The sealed vacuum of a gauge capsule is closed by this part, 3,000 a year, which sits in a 48 mm bore, 2.5 mm deep, in a ring of nickel alloy 625 with a small corner radius. From its inner face and axis, in millimetres, it takes two feedthrough sleeves of 5.94 diameter at (−7, 0) and (12.5, 0), their rims resting at height 4; a getter cup of 8.94 diameter at (0, 12) and a copper pumping tube of 3.2 outside and 2 bore at (0, −9), both ending at height 1.5 and open to the vacuum; and, at height 4, three M3 studs on a 19 radius and a flat heat-spreading plate. A wave spring from 39.5 to 45.4 diameter pushes its inner face outward with 560 N, with air outside, a 250 °C bake and then steady running at 100 °C.

Every joint in this cover must stay tight through the bake, so I make it of the ring's alloy, 625, and the weld between them sees no difference in growth.

It is turned with two thicknesses. The rim is 47.94 mm across and 2.5 mm thick, flush with the ring for the weld. Inside 43 mm the cover is 4 mm thick, which gives the brazed parts depth and lifts the heat-spreading plate 1.5 mm clear of the weld. Averaged round this step, the spring bends the rim to 6 × 560 × 2.5 / (π × 43 × 2.5²) = 10 MPa, so the higher load under each wave is safe too. A 0.3 mm chamfer on the inner edge clears the seat's corner radius.

The sleeves pass through 6 mm holes, with 0.03 mm a side for braze. Cup and tube stand in seats 2.5 mm deep, on 1.5 mm of metal, and each opens to the vacuum through a 2 mm hole. These shoulders set their height, the tube's for brazing and the cup's for welding. The holes are milled after stress relief.

CAD program (build123d, mm):

```python
"""Reference cover."""

from build123d import *

PLAY, EDGE = 0.1, 0.3
TRACK_RADII = (7, 12.5)
COVER_D, COVER_RIM, COVER_BOSS, COVER_T = 48, 2.5, 43, 4
SEAT_DEPTH = 2.5
VENT_D = 2
BRAZE_GAP = 0.06
FEEDS = [(-TRACK_RADII[0], 0), (TRACK_RADII[1], 0)]
SLEEVE_D = 6
GETTER_AT = (0, 12)
CUP_D = 9
EXHAUST_AT = (0, -9)
EXHAUST_D = 3.2
UP = (Align.CENTER, Align.CENTER, Align.MIN)


def rod(d, z0, z1, mode=Mode.ADD):
    with Locations((0, 0, z0)):
        Cylinder(d / 2, z1 - z0, align=UP, mode=mode)


def bore(d, z0, z1, at=((0, 0),)):
    with Locations(*at):
        rod(d, z0, z1, Mode.SUBTRACT)


with BuildPart() as p:
    rod(COVER_D - BRAZE_GAP, 0, COVER_RIM)
    chamfer(p.edges().group_by(Axis.Z)[0], EDGE)  # clears the radius in the seat's corner
    rod(COVER_BOSS, 0, COVER_T)
    bore(SLEEVE_D, 0, COVER_T, FEEDS)
    bore(VENT_D, 0, COVER_T, [GETTER_AT, EXHAUST_AT])
    bore(CUP_D, COVER_T - SEAT_DEPTH, COVER_T, [GETTER_AT])
    bore(EXHAUST_D + PLAY, COVER_T - SEAT_DEPTH, COVER_T, [EXHAUST_AT])

result = p.part
```
